Two brass bars on the back of a delivery robot meet the sprung contacts of its dock, and this part holds the bars apart and in place. It stands on the 2 mm steel floor of a recess 246 mm wide and 77 mm deep, and is fastened from below. From that floor, the bars' centres lie at 12 and 32 mm. Each bar is 128 mm long, 12 mm high and 8 mm thick. M4 screws in metal sleeves of 7.9 mm outside diameter hold each bar from behind, 55 mm to each side of the middle. The bars carry 25 A at 24 V. If the robot drives on against the dock, it pushes with 500 N. Rain reaches the recess. 20 a year are needed.

The part must insulate in the wet and take a push, so it is milled from acetal, which absorbs little water and cuts cleanly. The block is 140 mm wide, 44 mm high and 30 mm deep.

Two slots, 12.2 mm high and 2 mm deep, keep the bars level and leave 7.8 mm of plastic between them. Four 8 mm holes run straight through for the sleeves, so the screws' clamping force passes through metal and the plastic can't creep under it.

Two M6 threads in the underside, 40 mm to each side of the middle, hold the block down. With 500 N on the upper bar, tipping pulls each screw with 500 x 32 / 15 / 2 = 533 N. Over 14 mm of thread that is about 2.4 MPa of shear in the acetal. The threads are cut 18 mm deep.

The model, in build123d:

```python
"""Charging block. Origin under its middle; the contacts face +X."""

import math
from build123d import *

SIDES = (-1, 1)  # right, left
PITCH = {3: 0.5, 4: 0.7, 5: 0.8, 6: 1, 6.35: 1.27, 8: 1.25, 10: 1, 12: 1.75, 16: 1.5, 22: 1.5}
PAN_HOLE = (485, 40)
CHARGER, CONTACT_Z, CONTACT_SCREW_Y, CONTACT = (30, 140, 44), (12, 32), 55, (8, 128, 12)
CONTACT_SLOT, CHARGER_THREAD = (CONTACT[2] + 0.2, 2), 18
CONTACT_HOLE = 8
UP = (0, 0, 1)
FORE = (1, 0, 0)
LEFT = (0, 1, 0)
CUT = Mode.SUBTRACT


def at(x, y, z, way=UP, along=None):
    """A place whose own Z points along way."""
    return Plane((x, y, z), x_dir=along or (LEFT if abs(way[0]) == 1 else FORE), z_dir=way).location


def block(x0, x1, y0, y1, z0, z1, mode=Mode.ADD):
    with Locations(((x0 + x1) / 2, (y0 + y1) / 2, (z0 + z1) / 2)):
        Box(abs(x1 - x0), abs(y1 - y0), abs(z1 - z0), mode=mode)


def holes(d, starts, way, depth):
    with Locations(*[at(*start, way) for start in starts]):
        Cylinder(d / 2, depth, align=(Align.CENTER, Align.CENTER, Align.MIN), mode=CUT)


def tap_drill(d):
    return math.ceil(10 * (d - PITCH[d]) - 0.01) / 10


def blind_threads(d, starts, way, depth):
    holes(d, starts, way, depth)
    holes(tap_drill(d), starts, way, depth + 2 * PITCH[d])


deep, wide, high = CHARGER
with BuildPart() as part:
    Box(deep, wide, high, align=(Align.CENTER, Align.CENTER, Align.MIN))
    for z in CONTACT_Z:
        block(deep / 2 - CONTACT_SLOT[1], deep / 2, -wide / 2, wide / 2, z - CONTACT_SLOT[0] / 2, z + CONTACT_SLOT[0] / 2, CUT)
    holes(CONTACT_HOLE, [(-deep / 2, s * CONTACT_SCREW_Y, z) for s in SIDES for z in CONTACT_Z], FORE, deep)
    blind_threads(6, [(0, s * PAN_HOLE[1], 0) for s in SIDES], UP, CHARGER_THREAD)

result = part.part
```
